A motor's magnet rotor turns at 6,000 rpm in the bearing space of a vacuum pump, and this can keeps the vacuum there from the wound stator, which is at 1 bar and may reach 140 °C. From the joint with the pump's cover, the magnet, 40 mm in diameter, lies between 16 and 52 mm and its screw ends at 59.3 mm, while the stator's bore is 45 mm and the housing is 70 mm deep. The cover has a 45 mm bore and round it a 50 × 2 mm O-ring in its face, and the stator's flat end backs the joint 1.5 mm away, in a housing bore of 88 mm; at the joint both 45 mm bores have a chamfer 0.6 mm wide and 1 mm deep; the magnet's turning field must cause no loss in the can, and 1,500 are needed a year.

A metal can would carry eddy currents in the turning field, so this one is an insulator. PEEK stays stiff enough at 140 °C and can be moulded as a thin cup in one piece, with no joint to leak.

The wall has to fit between a 40 mm magnet and a 45 mm bore. It is 1 mm thick at the flange and grows to 1.5 mm at the closed end, because the core has 1° of draft and the outside 0.5°. The magnet keeps 0.5 mm when the can sits centrally, and 0.4 mm when the can lies to one side by the spigot's play of 0.1 mm in the cover.

Air presses inward with 0.1 N/mm². With a modulus of 2,000 N/mm² when hot, a tube of this size buckles at about 0.92 × 2,000 × (1 / 21.9)^2.5 / (61.5 / 21.9) = 0.3 N/mm². The 2 mm end sees 0.75 × 0.1 × (20.4 / 2)² = 8 N/mm².

The 1.5 mm flange fills the gap between cover and stator, so it is backed where the O-ring presses. A short spigot centres the can in the cover.

CAD program (CadQuery, mm):

```python
"""Motor can."""

import math
import cadquery as cq

JACKET_D = 88
CAN_FLANGE = 1.5
CORE_BORE = 45
CAN_D = CORE_BORE - 0.2
CAN_WALL = 1
CAN_END = 2
CAN_L = 63
CAN_SPIGOT = 2.5
CAN_DRAFT, CAN_CORE_DRAFT = 0.5, 1  # outside and inside


def slope(degrees):
    return math.tan(math.radians(degrees))


r, flange, floor = CAN_D / 2, JACKET_D / 2 - 0.2, CAN_L - CAN_END
tip = r - (CAN_L - CAN_FLANGE) * slope(CAN_DRAFT)
mouth, bottom = (r - CAN_WALL - (z - CAN_FLANGE) * slope(CAN_CORE_DRAFT) for z in (-CAN_SPIGOT, floor))

can = (
    cq.Workplane("XZ")
    .polyline([
        (mouth, -CAN_SPIGOT),
        (r - 0.05, -CAN_SPIGOT),
        (r, 0),
        (flange, 0),
        (flange - 0.05, CAN_FLANGE),
        (r, CAN_FLANGE),
        (tip, CAN_L),
        (0, CAN_L),
        (0, floor),
        (bottom, floor),
    ])
    .close()
    .revolve(360, (0, 0), (0, 1))
)

# both sides of the flange root, the closed end outside, then inside
for radius, size in ((r, 0.5), (tip, 3), (bottom, 1.5)):
    can = can.edges("%CIRCLE").filter(lambda e: abs(e.radius() - radius) < 1e-3).fillet(size)

result = can
```
